Our milling table's 32 mm screw stands still; nuts turning in the saddle move the table. This sleeve carries the nuts. Distances run along the screw from the driving pinion's axis.

- Bearings, 50 mm bore: 62 to 78 and 249 to 265 mm.
- Bevel wheels, 50 mm bore: 30 to 62 and 265 to 297 mm. They must be clamped inward against the bearings; their outer ends are hollowed to 71 mm for this.
- Fixed nut: M42x1.5 at 34 to 44 mm, 39 mm pilot to 77 mm, 43 mm head outside. Two 10 mm dowels and an M8 screw reach it or the sleeve through the wheel at 52 mm; another M8 screw at 275 mm.
- Sliding nut, 41.95 mm across: 167 to 223 mm. Three 10 mm dowels at 179 mm join it to a collar outside; they move 1 mm each way.

Estimated thrust: 12.4 kN either way. Free length: 10 to 317 mm. Yearly: 200.

Wheels and bearings have 50 mm bores, so the outside is one plain cylinder, 293 mm long. M50x1.5 threads at both ends take lock nuts, which sit in the wheels' hollows and preload the bearings.

Inside, the steps follow the nuts. The left end has the fixed nut's thread and pilot. The right end is bored to 42 mm, so the sliding nut enters from there. Between them the bore is 34 mm, which clears the screw by 1 mm and leaves an 8 mm wall.

The thinnest ring lies under the left M50 thread: 48.2 mm at its root, 43 mm inside, 369 mm². The thrust gives 12.4 kN / 369 mm² = 34 MPa, which C45 carries without hardening.

Three slots, 10.1 mm wide and 13 mm long, let the collar's dowels move 1.5 mm each way while they turn the sliding nut. I turn the sleeve from bar and bore half from each end, which halves the reach of the tool. Slots are milled, holes drilled in a jig.

CAD program (FreeCAD, mm):

```python
"""Nut sleeve. Turns both nuts of the table. A lock nut on M50x1.5 at each end preloads its bearings."""

import math
import FreeCAD as App
import Part
from FreeCAD import Vector

BEARINGS = {81110: (50, 70, 14)}
TRANSFER_TEETH = 30
WHEEL_X, WHEEL_ANGLE = 383, -20
SECOND_PINION_X = WHEEL_X - 2 * TRANSFER_TEETH * math.cos(math.radians(WHEEL_ANGLE))
KNOB_X = 218
KNOB_THROW = 1
KNOB_TIGHT = 45
YOKE_THICK = 26
YOKE_TRAVEL = KNOB_THROW * math.sin(math.radians(KNOB_TIGHT))
COLLAR_WIDE, TAKE_UP_ANGLES = 22, (0, 120, 240)
TAKE_UP_X = round(KNOB_X - YOKE_THICK / 2 - YOKE_TRAVEL - BEARINGS[81110][2] - COLLAR_WIDE / 2, 1)
TAKE_UP_ENDS, TAKE_UP_SLOT = (-12, 44), (5.05, 6.5)  # the nut's ends from its dowels; half the width and length of their slots
NUT_DOWELS = [Vector(0, 36.5, 52), Vector(0, -36.5, 52)]  # through bevel wheel, sleeve and table nut
SLEEVE_END = 17
NUT_THREAD = (34, 44)
WHEEL_SCREW = Vector(36, 0, 52)


def turned(points):
    """A profile (radius, z) revolved about the Z axis."""
    corners = [Vector(r, 0, z) for r, z in points]
    face = Part.Face(Part.makePolygon(corners + corners[:1]))
    return face.revolve(Vector(0, 0, 0), Vector(0, 0, 1), 360)


end = SECOND_PINION_X - SLEEVE_END
edge = 0.5

# the outside, chamfered at both ends, then the steps of the bore from the far end back
profile = [(25 - edge, SLEEVE_END), (25, SLEEVE_END + edge), (25, end - edge), (25 - edge, end)]
z = end
for d, start in ((42, TAKE_UP_X + TAKE_UP_ENDS[0] - 3), (34, SLEEVE_END + 60), (39, NUT_THREAD[1] + 3),
                 (43, NUT_THREAD[1]), (42, NUT_THREAD[0]), (43, SLEEVE_END)):
    profile += [(d / 2, z), (d / 2, start)]
    z = start
sleeve = turned(profile)

# wheel screws, one at each end
for seat in (WHEEL_SCREW, Vector(WHEEL_SCREW.x, 0, SECOND_PINION_X - WHEEL_SCREW.z)):
    sleeve = sleeve.cut(Part.makeCylinder(4, 18, seat, Vector(-1, 0, 0)))

for seat in NUT_DOWELS:
    sleeve = sleeve.cut(Part.makeCylinder(5, 22, seat, Vector(0, -seat.y, 0)))

# slots for the take-up dowels, their corners rounded
half_width, half_length = TAKE_UP_SLOT
depth = 24
slot = Part.makeBox(depth, 2 * half_width, 2 * half_length,
                    Vector(42.5 - depth, -half_width, TAKE_UP_X - half_length))
slot = slot.makeFillet(4, [e for e in slot.Edges if abs(e.Length - depth) < 1e-6])
for angle in TAKE_UP_ANGLES:
    sleeve = sleeve.cut(slot.rotated(Vector(0, 0, 0), Vector(0, 0, 1), angle))

result = sleeve
Part.show(result)
```
